Two parallel rods, one 25 mm above the other, carry a sliding needle carriage in a laboratory instrument. A block on the free end of each rod holds one end of the pin on which the drive belt's idler turns.

- Datum: the pin's axis, upright, crossing both rods' axes.
- Rods: 9.96 mm, ground, ending 5 mm behind the datum.
- Pin: 3.99 mm where it must sit tight in the lower block, 3.93 mm where it slips into the upper one. It reaches 14 mm into each. Its 8 mm long shoulder keeps the blocks apart.
- The carriage stops against the blocks 14 mm behind the datum.
- When the motor stalls, the belt's two strands pull the pin toward the rods with about 51 N; the carriage can strike with 26 N.
- A window stands 21 mm in front of the datum.
- One design for both places: 800 a year.

The block must hold a rod and a pin square to each other, so I mill it from 6061 plate and anodise it black. It is 17 mm high, which puts its face 8.5 mm from the rod's axis and leaves the 8 mm gap for the shoulder. Above and below the rod 3.5 mm of metal remains.

The rod enters a 10 mm hole, 9 mm deep. Its end bears on the floor, so belt pull seats the block on the rod. One M4 set screw from the side stops it from turning or being knocked off.

A single 3.97 mm reamed hole serves both places: it grips the pin's 3.99 mm end by 0.02 mm and clears the 3.93 mm end by 0.04 mm. The nose is a 13 mm radius about the pin, well short of the window. The flat rear face is the carriage's stop.

The part in build123d (millimetres):

```python
"""Head block."""

from build123d import *

IDLER_Y = 195
HEAD_BACK = 209
ROD_SEAT = 9
ARM_ROD = 9.96
ARM_BORE = 10
HEAD_HIGH = 17
LEFT = (-1, 0, 0)
REAR = (0, 1, 0)
HANG = (Align.CENTER, Align.CENTER, Align.MAX)
CUT = Mode.SUBTRACT


def facing(way, points):
    """Places whose z points out of the work."""
    return [Plane(p, z_dir=way).location for p in points]


HEAD_GRUB = facing(LEFT, [(-ARM_ROD / 2, HEAD_BACK - IDLER_Y - ROD_SEAT / 2, 0)])


def block(x, y, z, mode=Mode.ADD):
    with Locations((x[0], y[0], z[0])):
        Box(x[1] - x[0], y[1] - y[0], z[1] - z[0], align=Align.MIN, mode=mode)


def drill(places, d, depth=8):
    with Locations(*places):
        Cylinder(d / 2, depth, align=HANG, mode=CUT)


def tap_out(tips, d, length=12):
    """The thread of a set screw, outward from just inside its tip."""
    drill([p * Pos(0, 0, length - 2) for p in tips], d, length)


back = HEAD_BACK - IDLER_Y
with BuildPart() as head:
    Cylinder(13, HEAD_HIGH)
    block((-13, 13), (0, back), (-HEAD_HIGH / 2, HEAD_HIGH / 2))
    drill([Pos(0, 0, HEAD_HIGH / 2)], 3.97, HEAD_HIGH)
    drill(facing(REAR, [(0, back, 0)]), ARM_BORE, ROD_SEAT)
    tap_out(HEAD_GRUB, 4)

result = head.part
```
